Owners empty the dust room of a robot's drawer through this lid, several times a week. Origin: the middle of the hinge axis; y to the rear, z up.

The opening in the drawer's top runs from y 4.9 to 61.4 and x −62.7 to 62.7; its upper face is at z 2.75. Its front edge is bevelled, back to y 4.0 at the top, and two slots, from x 55.6 to 62.7 on each side, run forward from it to y −2.9. At the rear, about x −40, a recess 15 mm wide with its floor at z 1.05 runs on to y 68.4; a deeper well from y 64.6 on makes room for a fingernail. When the drawer is in the robot, the shell's runners pass at z 3.05. The dust room below has upright walls at x ±62.5, y 5 and y 60.5. A foam band 1.6 mm wide and 2 mm high must be pressed against them by a quarter of its width. Over the middle 25 mm of the rear the band is 2.9 mm wide, and reaches in to y 58.

The hinge has two blind bores of 3.6 mm, from x 62.6 to 68 on each side. They are split along the axis: the lid is laid into their upper halves before the drawer's top is welded on. A front wall 2 mm thick stands between hinge and room. The lid must open past 90 degrees. A fixed catch 8 mm wide at the rear middle overhangs the opening by 0.7 mm.

50,000 a year, please; dust and rinsing water.

Frequent opening asks for a tough catch and hinge, so the lid is polycarbonate, moulded in a smoky clear grade.

The plate is 2.55 mm thick and passes 0.5 mm under the runners. Two arms at its front corners reach over the drawer's wall to the axis, and end in pins of 3.4 mm, which turn freely in the bores. The mould parts through the pins, so they need no slides.

Under the plate a rib 1.2 mm thick and 2 mm high follows the room's walls, except for 26 mm at the rear middle. It backs the foam band and squeezes it sideways by 0.4 mm, so the seal does not push the lid open. Where the rib is missing, the wider foam covers the slit of the catch, but is held by its glue alone. The wall presses it by 0.4 of its 2.9 mm, which is 14 % and not a quarter, and it can lean away. That misses the need. The rib must run on behind this foam, from y 57.15 to 58.35: that leaves the foam 60.5 − 58.35 = 2.15 mm, a squeeze of 26 %, and keeps clear of the slit, which begins at y 58.7.

At the rear a slit leaves a bar 23 mm long and 1.2 mm thick, which springs past the catch. It overlaps by 0.4 mm. The catch bears on it with its two edges, 7.5 mm from the bar's ends, so it bends with a strain of 3 x 0.4 x 1.2 x (23 − 7.5) / (7.5² x (2 x 23 − 3 x 7.5)) = 1.7 %, under the 2.4 % or so that polycarbonate allows in frequent use. A tab beside it gives a fingernail hold.

The model, in CadQuery:

```python
"""Dust lid, drawn in the robot's frame: y points to the front and z down, and the hinge axis lies at y -74, z 27.75. The tank is the drawer."""

import cadquery as cq

SIDES = (-1, 1)
TOP = 20
RIM = 28
LID_SEAL_T = 2
SEAL_WEB = 1.6
TANK_Z = 27.75
TANK_TOP_Z = 25
DUST_X = 62.5
DUST_Y = (-134.5, -79)
HINGE_Y = -74
HINGE_D = 3.6
HINGE_ARM_X = (56, 62.2)
KNUCKLE_X = (62.6, 70)
LID_TAB_X = -40


def block(x0, x1, y0, y1, z0, z1):
    return cq.Workplane(origin=(x0, y0, z0)).box(x1 - x0, y1 - y0, z1 - z0, centered=False)


def around(centre, width, depth, z0, z1):
    x, y = centre
    return block(x - width / 2, x + width / 2, y - depth / 2, y + depth / 2, z0, z1)


def seal_block(grow):
    """The dust opening's outline, grown all round, as high as the seal."""
    return block(
        -DUST_X - grow, DUST_X + grow, DUST_Y[0] - grow, DUST_Y[1] + grow, TANK_Z, TANK_Z + LID_SEAL_T
    ).edges("|Z").fillet(3 + grow)


LID_SQUEEZE = SEAL_WEB / 4

thick = TANK_Z - TANK_TOP_Z - 0.2
lid = block(-HINGE_ARM_X[1], HINGE_ARM_X[1], DUST_Y[0] - 0.6, DUST_Y[1] - 0.2, TANK_Z - thick, TANK_Z)

for s in SIDES:  # two arms reach over the tank's front wall to the hinge
    x0, x1 = sorted(s * x for x in HINGE_ARM_X)
    arm = (
        block(x0, x1, DUST_Y[1] - 1, HINGE_Y + thick, TANK_Z - thick, TANK_Z)
        .edges("|X").edges(">Y").edges("<Z")
        .fillet(thick - 0.1)
    )
    pin_x0, pin_x1 = sorted((s * (HINGE_ARM_X[0] + 1), s * (KNUCKLE_X[1] - 2.3)))
    pin = (
        cq.Workplane("YZ", origin=(pin_x0, HINGE_Y, TANK_Z))
        .circle((HINGE_D - 0.2) / 2)
        .extrude(pin_x1 - pin_x0)
    )
    lid = lid.union(arm).union(pin)

# the rib that backs the seal
rib = (
    seal_block(LID_SQUEEZE - SEAL_WEB)
    .cut(seal_block(LID_SQUEEZE - SEAL_WEB - 1.2))
    .cut(around((0, DUST_Y[0]), 26, 8, TANK_Z, RIM + 3))
)
lid = lid.union(rib)

# to lift it by
tab = around((LID_TAB_X, DUST_Y[0] - 3), 14, 7, TANK_Z - thick, TANK_Z - thick + 1.3).edges("|Z").fillet(1)
lid = lid.union(tab)

# for the catch
lid = lid.cut(around((0, DUST_Y[0] + 2), 24, 10, TOP, TANK_TOP_Z + 1.15).edges("|Z").fillet(2))

# leaves a bar that springs past the catch
lid = lid.cut(around((0, DUST_Y[0] + 1.2), 23, 1.2, TOP, RIM + 1).edges("|Z").fillet(0.5))

result = lid
```
